- Housing of an air-driven wrist that turns a robot's tool by 90 degrees.
- Datum: the tool's pivot, along x. The tool swings from −z to +y; its plate starts 26 mm from the pivot.
- Pivot: two 12 x 28 x 8 bearings, outer faces at x ±24. Yoke and pinion between them are 27 mm wide.
- A 14 mm rack rod moves along z at y −26, with a 35.3 mm stroke. Its piston is 40 mm across and 18 mm long; at the top its lower face is at z 152.
- Rod seal 22 x 5, bush 18 x 14.
- Above: a flat plate at z 179 closes the cylinder, with M5 screws at x ±27, y −42 and −10, and 4 mm dowels at x 27, y −18 and x −27, y −34.
- Two magnetic switches on the −y side.
- Four M6 stop screws end the swing, at x ±19: two at y −28 in a face at z −13, two at z 28 in a face at y 13.
- A shoe behind the rack, held by two M5 screws from the +x side at y −39, z ±5.
- M5 air fittings on the +x side at y −26, z 173 and 115.
- A coupler block on the −x side, with M4 screws at y −21, z 94 and 106.
- Air at 6 bar; 400 N along y at the pivot.
- Oil mist. 300 a year.

Cylinder, rod guide and bearing seats must line up, so all are cut in one block of 6061-T6. Barrel, seal seat and rod hole share a set-up.

The 40 mm bore is 68 mm deep: piston, stroke, and 9 and 6 mm left at its ends for air. In a body 48 mm wide the wall is 4 mm, and 6 bar stresses it to 0.6 × 40 / 8 = 3 N/mm². Hard anodising gives the piston's seal a lasting surface.

The mouth widens to 41 mm over a cone, so the seal enters uncut and does not rub over the upper port.

Below, a 28 mm slot leaves two cheeks 10 mm thick. Each bearing seat is 8 mm deep against a 2 mm shoulder. The nose has a 19 mm radius, 7 mm inside the swinging plate.

The 400 N pull loads each top screw with 400 × 179 / (2 × 32) = 1.1 kN, hence 12 mm of thread. The switch threads sit 18 mm off centre, where the wall is 15 mm thick.

The model, in CadQuery:

```python
"""Wrist cylinder."""

import math
import cadquery as cq

BOTH = (-1, 1)
PITCH = {3: 0.5, 4: 0.7, 6: 1}
M5_CLEAR = 5.5
IDLER_BORE = 24
BEARING_6001 = (12, 28, 8, 17.1)  # bore, outside, width, inner ring
PRESS_FIT, PIN_FIT, SLIP_FIT = 0.02, 0.03, 0.02  # in aluminium: of bearings (N7), and of bush and pins; play round a dowel's free end
LEAD_IN = 0.5
HEAD_L = 64
HEAD_T = 12
HEAD_SCREW = (27, 16)
HEAD_DOWEL_Y = 8
HEAD_DOWEL_D = 4
MODULE = 1.5
PINION_TEETH = 30
RACK_D = 14
RACK_LINE = 3.5
ROD_Y = -(MODULE * PINION_TEETH / 2 + RACK_LINE)
WRIST_W, WRIST_TOP, WRIST_NOSE, STOP_SEAT, FORK_W, FORK_TOP = 48, 179, 19, 13, 28, 54
BORE_D = 40
BORE_DEPTH = 68
MOUTH_D, MOUTH_DEPTH, MOUTH_ANGLE = 41, 9.5, 60  # the piston's ring passes the upper port untouched, and enters the barrel over a cone
COVER_SEAT = (44, 1.2)  # for an O-ring 41 x 1.5 under the mount
WRIST_PORTS, WRIST_SWITCHES, WRIST_SWITCH_X = [(HEAD_L / 2, ROD_Y, 173), (WRIST_W / 2, ROD_Y, 115)], (166, 131), -18
SEAL_D, SEAL_H, BUSH_D, BUSH_H = 22, 5, 18, 14
SHOE_SCREWS = [(-13, 5 * s) for s in BOTH]
STOP_SCREW = 28
COUPLER_Z = 100
COUPLER_SCREWS = [(5, -6), (5, 6)]


def drill(plane, origin, points, d, depth):
    """Holes that run from a plane along its normal."""
    return cq.Workplane(plane, origin=origin).pushPoints(points).circle(d / 2).extrude(depth)


def tap(plane, origin, points, size, depth):
    """Blind threads at their major diameter, drilled three pitches deeper."""
    pitch = PITCH[size]
    thread = drill(plane, origin, points, size, depth)
    return thread.union(drill(plane, origin, points, round(size - pitch + 0.01, 1), depth + 3 * pitch))


half, nose, stop = WRIST_W / 2, WRIST_NOSE, STOP_SEAT
back, front = ROD_Y - half, ROD_Y + half
_, outside, width, _ = BEARING_6001

# corners (y, z) or (y, z, radius)
corners = [(back, WRIST_TOP), (back, -stop, 5), (-14, -stop, 9), (-8, -nose, 10), (nose, -nose, nose), (nose, 8, 10), (stop, 14, 9),
           (stop, 40, 8), (front, 62, 20), (front, WRIST_TOP)]
housing = (
    cq.Workplane("YZ", origin=(-half, 0, 0))
    .polyline([corner[:2] for corner in corners])
    .close()
    .extrude(WRIST_W)
)
for y, z, radius in [corner for corner in corners if len(corner) == 3]:
    housing = housing.edges(cq.selectors.NearestToPointSelector((0, y, z))).fillet(radius)

head = cq.Workplane("XY", origin=(0, ROD_Y, WRIST_TOP - HEAD_T)).box(HEAD_L, WRIST_W, HEAD_T, centered=(True, True, False))
fork = cq.Workplane("XY", origin=(-FORK_W / 2, back, -nose)).box(FORK_W, nose - back, FORK_TOP + nose, centered=False)
housing = housing.union(head).cut(fork)

# barrel, with the seats of cover, seal and bush
barrel_end = WRIST_TOP - BORE_DEPTH
mouth_end = WRIST_TOP - MOUTH_DEPTH
mouth_cone = (MOUTH_D - BORE_D) / 2 / math.tan(math.radians(MOUTH_ANGLE / 2))
rod_r, bush_r = (RACK_D + 0.5) / 2, (BUSH_D - PIN_FIT) / 2
barrel = (
    cq.Workplane("XZ", origin=(0, ROD_Y, 0))
    .polyline([
        (0, WRIST_TOP),
        (COVER_SEAT[0] / 2, WRIST_TOP),
        (COVER_SEAT[0] / 2, WRIST_TOP - COVER_SEAT[1]),
        (MOUTH_D / 2, WRIST_TOP - COVER_SEAT[1]),
        (MOUTH_D / 2, mouth_end),
        (BORE_D / 2, mouth_end - mouth_cone),
        (BORE_D / 2, barrel_end),
        (SEAL_D / 2 + LEAD_IN, barrel_end),
        (SEAL_D / 2, barrel_end - LEAD_IN),
        (SEAL_D / 2, barrel_end - SEAL_H),
        (rod_r, barrel_end - SEAL_H),
        (rod_r, FORK_TOP + BUSH_H),
        (bush_r, FORK_TOP + BUSH_H),
        (bush_r, FORK_TOP + LEAD_IN),
        (bush_r + LEAD_IN, FORK_TOP),
        (0, FORK_TOP),
    ])
    .close()
    .revolve(360, (0, 0, 0), (0, 1, 0))
)
housing = housing.cut(barrel)

bearing_r = (outside - PRESS_FIT) / 2
idler = (
    cq.Workplane("XY")
    .polyline([
        (-half, 0),
        (-half, bearing_r + LEAD_IN),
        (-half + LEAD_IN, bearing_r),
        (-half + width, bearing_r),
        (-half + width, IDLER_BORE / 2),  # leaves a shoulder for each bearing
        (half - width, IDLER_BORE / 2),
        (half - width, bearing_r),
        (half - LEAD_IN, bearing_r),
        (half, bearing_r + LEAD_IN),
        (half, 0),
    ])
    .close()
    .revolve(360, (0, 0, 0), (1, 0, 0))
)
housing = housing.cut(idler)

head_screws = [(a * HEAD_SCREW[0], b * HEAD_SCREW[1]) for a in BOTH for b in BOTH]
head_dowels = [(s * HEAD_SCREW[0], s * HEAD_DOWEL_Y) for s in BOTH]
under_head = (0, ROD_Y, WRIST_TOP - HEAD_T)
housing = housing.cut(drill("XY", under_head, head_screws, 5, HEAD_T))
housing = housing.cut(drill("XY", under_head, head_dowels, HEAD_DOWEL_D + SLIP_FIT, HEAD_T))

for port in WRIST_PORTS:
    housing = housing.cut(drill("ZY", port, [(0, 0)], 5, port[0] - BORE_D / 2 + 1))
housing = housing.cut(drill("YZ", (FORK_W / 2, ROD_Y, 0), SHOE_SCREWS, M5_CLEAR, half - FORK_W / 2))
housing = housing.cut(tap("YZ", (-half, ROD_Y, COUPLER_Z), COUPLER_SCREWS, 4, 9))
housing = housing.cut(tap("ZX", (0, back, 0), [(z - 6, WRIST_SWITCH_X) for z in WRIST_SWITCHES], 3, 6))

stop_x = (WRIST_W + FORK_W) / 4
housing = housing.cut(tap("XY", (0, 0, -STOP_SEAT), [(s * stop_x, -STOP_SCREW) for s in BOTH], 6, 12))
housing = housing.cut(tap("XZ", (0, STOP_SEAT, 0), [(s * stop_x, STOP_SCREW) for s in BOTH], 6, 12))

result = housing
```
